Disc springs on twelve tie rods keep an electrolyser stack clamped from below. They need a hard face to bear on, as the end plate above them is aluminium behind a 0.8 mm laminate sheet. Positions are from the stack's axis, in mm.

- M6 rods: 35.5 out, 14 either side of each centre line; also (±33.5, ±33.5).
- Each spring pack bears with its outer edge, 12.5 in diameter, and pushes with up to 2.6 kN when the stack is hot.
- An insulating sleeve round each rod, 7 outside and 6.2 inside, passes through the laminate in a 7.4 hole and must stand on this part.
- The host's M5 mounting screws pass at (±20, ±20).
- An M5 screw on the axis, with a 9.2 lock washer, earths the end plate through this part, the springs and the rods.
- Keep within 86 square.
- Ventilated cabinet; the stack warms and cools with each run.
- 200 a year.

A spring's edge puts 2,600 / (π × 12.5) = 66 N on each millimetre of its rim, and it works a little with every warm-up. Soft metal would be dented, and the springs would lose force. So I take 301 stainless in its hard state, which also carries the earth connection without a coating.

One sheet for all twelve packs joins them electrically and needs a single earth screw. It is 85 mm square with 4 mm corners, so the outermost spring edges lie 0.75 mm inside its rim.

The sheet is 1 mm thick. If the load spreads at 45°, it reaches the laminate as a ring about 2 mm wide, at 2,600 / (π × 12.5 × 2) = 33 MPa.

The rod holes are 6.6 mm. That clears an M6 rod, yet is smaller than the sleeve's 7 mm, so the sleeve stands on the rim of the hole. Five 5.5 mm holes pass the M5 screws.

Laser cutting needs no tool for 200 a year and copes with hard strip. Tumbling then takes off the burrs.

The model, in CadQuery:

```python
"""Seat plate. The hard face that the disc springs bear on."""

import cadquery as cq

SIDE = 85
CORNER_R = 4  # end plates, and the sheets under them
SEAT_T = 1
ROD_OUT, ROD_ASIDE = 35.5, 14  # two along each side
ROD_CORNER = 33.5  # two on each diagonal
ROD_HOLE = 6.6  # ISO 273 medium
SCREW_HOLE = 5.5
MOUNT_PITCH = 40  # four holes underneath, for the host's pillars

result = (
    cq.Workplane("XY")
    .box(SIDE, SIDE, SEAT_T, centered=(True, True, False))
    .edges("|Z")
    .fillet(CORNER_R)
    .faces(">Z")
    .workplane(origin=(0, 0, 0))
    .rarray(2 * ROD_OUT, 2 * ROD_ASIDE, 2, 2)
    .hole(ROD_HOLE)
    .rarray(2 * ROD_ASIDE, 2 * ROD_OUT, 2, 2)
    .hole(ROD_HOLE)
    .rarray(2 * ROD_CORNER, 2 * ROD_CORNER, 2, 2)
    .hole(ROD_HOLE)
    .rarray(MOUNT_PITCH, MOUNT_PITCH, 2, 2)
    .hole(SCREW_HOLE)
    .pushPoints([(0, 0)])  # the middle one takes the screw that earths the bottom end plate
    .hole(SCREW_HOLE)
)
```
